Housing for the screw drive of a vacuum capacitor, standing on a top plate (datum) inside a 53 mm well. A 27.95 mm register, 4 mm high, centres it. The plate has three M3 threads on a 38 mm circle, with three vents midway between them that must stay open. A nut, 21 mm wide with its top at 11 mm, rises 25 mm and must then be stopped. A tab on it, 1.9 mm square in section and centred at 7.45 mm, reaches 13.8 mm from the axis, towards one of the M3 threads. Two 2.2 mm fibres must face each other across the tab's path, 12.5 mm from the axis. Above, a 6 mm screw hangs on a 14 × 5 mm thrust bearing with 350 N, under a 1.2 mm collar. A cover with two M2 screws on a 19 mm circle closes the top at 44.5 mm. Yearly: 1,500.

The cap is a bar-turned piece in 6061-T6, anodised red. The 31 mm body has a 22 mm bore for the nut, and its roof at 36 mm is the upper stop: 11 + 25. A recess of 14.05 mm, 6.5 mm deep, holds bearing and collar with 0.3 mm end play. The roof left between is 2 mm thick, but it spans only the recess. The balls press 2 mm inside its edge, so it bends at 350 / (2π × 7) × 2 × 6 / 2² = 24 MPa.

A 28 mm bore fits the register. The 46 mm flange has three holes for the screws and three over the vents.

A 2.5 mm slot lets the tab travel. On each side of it a 2.3 mm socket ends 0.5 mm short of the slot, with a 1 mm window in its floor. The fibre rests on that floor, where the tab can't strike it. Spot faces give the drill a flat start on the round body.

The part in CadQuery (millimetres):

```python
"""Cap."""

import cadquery as cq

EDGE = 0.3  # edge break
SLIP = 0.05  # play of turned registers
PLATE_Z = 132.5
CROWN_Z = 180
PLATE_T = 3
STROKE = 25  # the nut's rise
REGISTER_D = 28
REGISTER_H = 4
CAP_Z = PLATE_Z + PLATE_T
NUT_T = 2.5
NUT_H = 7
SCREW_M = 2
SCREW_PITCH = 0.4
SCREW_TAP = 5
SCREW_DRILL = 6.5
FLAG_T = 1.9
CAP_D, CAP_TOP_D, CAP_CONE_H = 31, 25.4, 5.5
CAP_H = CROWN_Z - CAP_Z
CAP_BORE, ROOF_HOLE, SKIRT_H = 22, 6.6, REGISTER_H + 0.2
CAP_FLANGE_D = 46
CAP_FLANGE_T = 1.5
CAP_PCD = 38
CAP_CLEAR = 3.4
ROOF_H = REGISTER_H + NUT_H + STROKE
FIBRE_HOLE, FIBRE_STOP_Y, SPOT_D, SPOT_Y, BEAM_X = 2.3, 1.75, 3.175, 6, -12.5
BEAM_H = REGISTER_H + NUT_T + FLAG_T / 2
SLOT_W, SLOT_TOP = 2.5, BEAM_H + FLAG_T / 2 + STROKE
BEARING_D = 14
BEARING_H = 5
SHOULDER_T = 1.2
END_PLAY = 0.3
RECESS_D, RECESS_H = BEARING_D + SLIP, BEARING_H + SHOULDER_T + END_PLAY
CROWN_PCD = 19
CROWN_SCREW_ANGLE = -105
CORE_D = 1

# the turned body
cap = (
    cq.Workplane("XZ")
    .polyline([
        (REGISTER_D / 2, 0),
        (CAP_FLANGE_D / 2, 0),
        (CAP_FLANGE_D / 2, CAP_FLANGE_T),
        (CAP_D / 2, CAP_FLANGE_T),
        (CAP_D / 2, CAP_H - CAP_CONE_H),
        (CAP_TOP_D / 2, CAP_H),
        (RECESS_D / 2, CAP_H),
        (RECESS_D / 2, CAP_H - RECESS_H),
        (ROOF_HOLE / 2, CAP_H - RECESS_H),
        (ROOF_HOLE / 2, ROOF_H),
        (CAP_BORE / 2, ROOF_H),
        (CAP_BORE / 2, SKIRT_H),
        (REGISTER_D / 2, SKIRT_H),
    ])
    .close()
    .revolve(360, (0, 0, 0), (0, 1, 0))
)
cap = cap.faces("<Z").edges(cq.selectors.RadiusNthSelector(0)).chamfer(EDGE)
cap = cap.faces(">Z").edges(cq.selectors.RadiusNthSelector(0)).chamfer(EDGE)

# screws and vents alternate around the flange
cap = (
    cap.faces("<Z").workplane(origin=(0, 0, 0))
    .polarArray(CAP_PCD / 2, 0, 360, 6)
    .hole(CAP_CLEAR)
)
cap = (
    cap.faces(">Z").workplane(origin=(0, 0, CAP_H))
    .polarArray(CROWN_PCD / 2, CROWN_SCREW_ANGLE, 360, 2)
    .cboreHole(SCREW_M - SCREW_PITCH, SCREW_M, SCREW_TAP, SCREW_DRILL)
)

# the flag's slot
cap = cap.cut(
    cq.Workplane("YZ")
    .center(0, (SKIRT_H + SLOT_TOP) / 2)
    .slot2D(SLOT_TOP - SKIRT_H + SLOT_W, SLOT_W, 90)
    .extrude(-CAP_D)
)

for side in 1, -1:  # the fibres face each other across it, each on the floor of its socket
    socket = cq.Workplane(cq.Plane((BEAM_X, side * SPOT_Y, BEAM_H), (1, 0, 0), (0, side, 0)))
    cap = cap.cut(socket.circle(SPOT_D / 2).extrude(CAP_D))
    cap = cap.cut(socket.circle(FIBRE_HOLE / 2).extrude(-(SPOT_Y - FIBRE_STOP_Y)))
    cap = cap.cut(socket.circle(CORE_D / 2).extrude(-SPOT_Y))

result = cap
```
